The same screw drive moves two kinds of joint in a walking machine. A drum of 42 mm radius turns the nut's travel into 155° at one joint and 130° at the other. At full extension the nut meets a soft ring, 22 mm outside, 13 mm bore and 4 mm thick, which lies on the housing floor at the 155° joint.

Design what raises that ring at the 130° joint, so that the nut stops at the right angle.

- The end of the turning screw, 12 mm across, reaches into it.
- Two wheel rims stand 24.7 mm apart on either side.
- The nut can press with 3.0 kN at the motor's peak.
- The ring and the floor are flat; glue is allowed.
- 160 a year.

The height follows from the missing travel: 25° on a 42 mm radius is 18.3 mm. With that spacer the housing floor and the soft ring stay alike at both joints.

A plain tube does the job. I give it the ring's own outline, 22 mm outside and 13 mm bore, so the ring is backed over its whole face. The screw keeps 0.5 mm of clearance all round, and the wheel rims 1.35 mm on each side.

The ring of metal has 247 mm², so 3.0 kN presses it with 12 MPa. Aluminium 6061-T6 is ample, and steel would only add mass. It is drilled and parted off round bar on the lathe, then tumbled to take off the burrs. The flat ends are all that the glue needs.

The model, in CadQuery:

```python
"""Stop post."""

import math
import cadquery as cq

HIP_RANGE = (-20, 135)
KNEE_RANGE = (0, 130)
DRUM_R = 42
STOP_PAD = (13, 22, 4)  # round the screw's end; the nut meets it 1.2 degrees past full extension
STOP_POST_L = round(DRUM_R * math.radians(HIP_RANGE[1] - HIP_RANGE[0] - KNEE_RANGE[1]), 1)  # raises the pad to the knee's shorter stroke


def sleeve(bore, outside, length):
    return cq.Workplane("XY").circle(outside / 2).circle(bore / 2).extrude(length)


result = sleeve(*STOP_PAD[:2], STOP_POST_L)
```
